Water must be kept out of the wiring room between an aluminium flange and the flat block above it, to IP67 and from 5 to 60 °C. The flange has a groove 2.5 mm wide and 1.2 mm deep, whose middle line is a 62 × 61 mm rectangle with a notch 38 mm wide and 11 mm deep in the middle of each 62 mm side, and with all corners rounded to 2.5 mm; the metal faces close fully on each other. One seal goes into each of 600 units a year.

The metal faces set the squeeze, so the thickness decides whether this seals. Nitrile sheet of 1.5 mm in a 1.2 mm groove is pressed by 0.3 mm, or 20%. Common sheet varies by 0.2 mm or more, and at 1.3 mm only 0.1 mm of that would be left, or 8%. So each sheet is measured before it is cut, and only sheet of 1.4 to 1.6 mm is used: it is pressed by 0.2 to 0.4 mm, or 14 to 25%, and at its thickest still fits the groove, with 2.56 mm² in 3.0 mm².

Rubber changes shape but not volume, so it needs room sideways. A band 1.6 mm wide has a section of 2.4 mm² in a groove of 3.0 mm², which leaves a fifth free, and it lies with 0.45 mm on each side. A band as wide as the groove would have 3.75 mm² and hold the faces apart.

I choose a soft grade of 50 Shore, so that the flange's screws close the joint easily. The band follows the groove's middle line in one closed loop with no joint. It is cut by laser, as 600 a year do not call for a cutting die.

The part in OpenSCAD (millimetres):

```openscad
// Flange gasket.

$fn = 96;

GASKET_T = 1.5;
GASKET_SPAN = [62, 61];
GASKET_NOTCH = [38, 11];
GASKET_R = 2.5;
GASKET_W = 1.6;

eps = 0.01;

module gasket_corners() {
    difference() {
        square(GASKET_SPAN, center = true);
        for (m = [0, 1])
            mirror([0, m])
                translate([-GASKET_NOTCH[0] / 2, GASKET_SPAN[1] / 2 - GASKET_NOTCH[1]])
                    square([GASKET_NOTCH[0], GASKET_NOTCH[1] + eps]);
    }
}

// What lies inside the middle line of the flange's gasket, grown by so much.
module gasket_line(grow = 0) {
    outer_r = GASKET_R + grow;
    inner_r = GASKET_R - grow;
    offset(r = outer_r) offset(delta = -outer_r)
        offset(r = -inner_r) offset(delta = inner_r)
            offset(delta = grow)
                gasket_corners();
}

linear_extrude(height = GASKET_T)
    difference() {
        gasket_line(GASKET_W / 2);
        gasket_line(-GASKET_W / 2);
    }
```
